- Closes the cable end of an electric gripper's hollow frame and holds the cable bush.
- Datum: y from the frame's middle, z from its back face, in mm.
- Frame end: 48 wide, 105 high, upper outer corners bevelled 5 across by 8 down; an open channel 36 wide has its floor at z 101.
- M3 threads in the frame at y ±19.5, z 4 and 93, and at y ±7, z 66.
- A drive shaft ends 0.5 behind the cover at y 0, z 82.5. A user must reach its screwdriver slot without taking the cover off.
- Rubber bush: neck 14.4 wide and 10.7 high, upper corners 3.2, standing at z 0. It wants 0.2 of squeeze and arrives already on the lead. Behind the cover it has a flange 16.6 wide and 10.5 high, which stands on the floor of the frame's cable duct, 17 wide, at z 3.
- Load: a tug of up to 80 N on the lead, through the bush. Indoors.
- 1,500 a year.

This is a flat cover whose only load is a tug on the lead, so I cut it by laser from 2 mm 5052 sheet, tumble it and anodise it. There are no bends and no threads.

The outline follows the frame's end, bevels and channel included, so no edge stands proud of the frame or blocks the channel. Six 3.4 mm holes take M3 screws. A 7 mm hole on the shaft's axis lets a screwdriver through.

The bush sits in a notch 14 x 10.5 mm with 3 mm corners, which squeezes its neck by 0.2 mm at the sides and top. I leave the notch open at the foot: the bush comes with its cables and plug attached, so it has to slide in from the edge, since a closed hole would need the lead threaded through first. Once the cover is on, the duct's floor under the bush's inner flange keeps it up in the notch, and a tug pulls that flange against the back of the cover.

The model, in CadQuery:

```python
"""Side plate A."""

import cadquery as cq

CLEAR = {2: 2.4, 2.5: 2.9, 3: 3.4, 4: 4.5}  # ISO 273 clearance holes
SCREW_Z = 82.5
THICK, HEIGHT = 48, 105
FOOT_R = 1
BEVEL_W, BEVEL_H = 5, 8
CHANNEL_W, RAIL_Z = 36, 101
PLATE_T = 2
CORNER_Y, CORNER_LOW, CORNER_HIGH = 19.5, 4, 93
CORNER_SCREWS = [(s * CORNER_Y, z) for s in (-1, 1) for z in (CORNER_LOW, CORNER_HIGH)]
WEB_SCREWS = [(s * 7, 66) for s in (-1, 1)]
MANUAL_D = 7
NOTCH_W, NOTCH_H, NOTCH_R = 14, 10.5, 3  # for the rubber bush


def end_outline():
    """The frame's end, which the cover follows. The cover lies flat here: the model's x and y are the brief's y and z."""
    half = [(THICK / 2, 0), (THICK / 2, HEIGHT - BEVEL_H), (THICK / 2 - BEVEL_W, HEIGHT), (CHANNEL_W / 2, HEIGHT), (CHANNEL_W / 2, RAIL_Z)]
    return (
        cq.Workplane("XY")
        .polyline(half + [(-y, z) for y, z in reversed(half)])
        .close()
        .extrude(PLATE_T)
        .edges("|Z").edges("<Y").fillet(FOOT_R)
        .edges("|Z").edges(">Y").fillet(0.4)
    )


def arch(width, height, radius):
    """Stands on y = 0, with its upper corners rounded."""
    return (
        cq.Workplane("XY")
        .center(0, height / 2)
        .rect(width, height)
        .extrude(PLATE_T)
        .edges("|Z").edges(">Y").fillet(radius)
    )


screws = CORNER_SCREWS + WEB_SCREWS

plate = (
    end_outline()
    .cut(arch(NOTCH_W, NOTCH_H, NOTCH_R))
    .pushPoints(screws)
    .circle(CLEAR[3] / 2)
    .cutThruAll()
    .pushPoints([(0, SCREW_Z)])
    .circle(MANUAL_D / 2)
    .cutThruAll()
)

result = plate
```
